A contactor's magnet needs a core for its 1,200-turn coil, standing on the back of a U-shaped yoke. Measured from that back face, the yoke's two legs, each 18 x 44 mm and 76 mm apart, end at 47 mm, where they stop an armature whose middle pole is 34 x 44 mm; a plastic bobbin moulded round the core carries a winding that reaches 17 mm out on each side, and must not shift along it. With 0.39 A in the coil the magnet has to hold against 388 N of springs, yet let go promptly when the current stops, up to 750 times an hour at 50 °C; the core slides across the yoke's back at every coil change, and we need 5,000 a year.

The core must hold on little current and still let go, and its length settles both. At 46.6 mm it ends 0.4 mm short of the yoke's legs, so the armature never strikes it and the remaining air gap keeps residual magnetism from holding on.

The gap is affordable. Over 3,080 mm² of pole face, 388 N takes 0.56 T, and 0.56 x 0.0004 / (4π x 10⁻⁷) is about 180 ampere-turns. The coil gives 1,200 x 0.39 = 468.

The section is 34 x 44 mm, to match the armature's middle pole. It is stacked from stamped electrical steel, because eddy currents in a solid block would slow the release. All sheets share one outline. Both ends are ground: the front sets the gap, and the rear has to lie flat on the yoke and slide across it.

A groove 4 mm wide and 1 mm deep in each of two opposite sides fills with bobbin plastic and keys the two together lengthwise.

The part in CadQuery (millimetres):

```python
"""Centre core. Ground shorter than the yoke's legs: it is never struck, and its gap keeps remanence from holding the armature.

The yoke's back face is at y = -25.5; the core and the yoke's legs run from it toward -y, and the legs end at y = -72.5."""

import cadquery as cq

SEAM_Y = -72.5
RELEASE_GAP = 0.4
STACK = 44
CORE_X = 17
YOKE_Y = (-25.5, -7.5)

foot_y = SEAM_Y + RELEASE_GAP
key_y = (SEAM_Y + YOKE_Y[0]) / 2

core = (
    cq.Workplane("XY")
    .box(2 * CORE_X, YOKE_Y[0] - foot_y, STACK)
    .translate((0, (foot_y + YOKE_Y[0]) / 2, 0))
)

# keys the bobbin
keyways = (
    cq.Workplane("XY")
    .pushPoints([(-CORE_X, key_y), (CORE_X, key_y)])
    .rect(2, 4)
    .extrude(STACK, both=True)
)

result = core.cut(keyways)
```
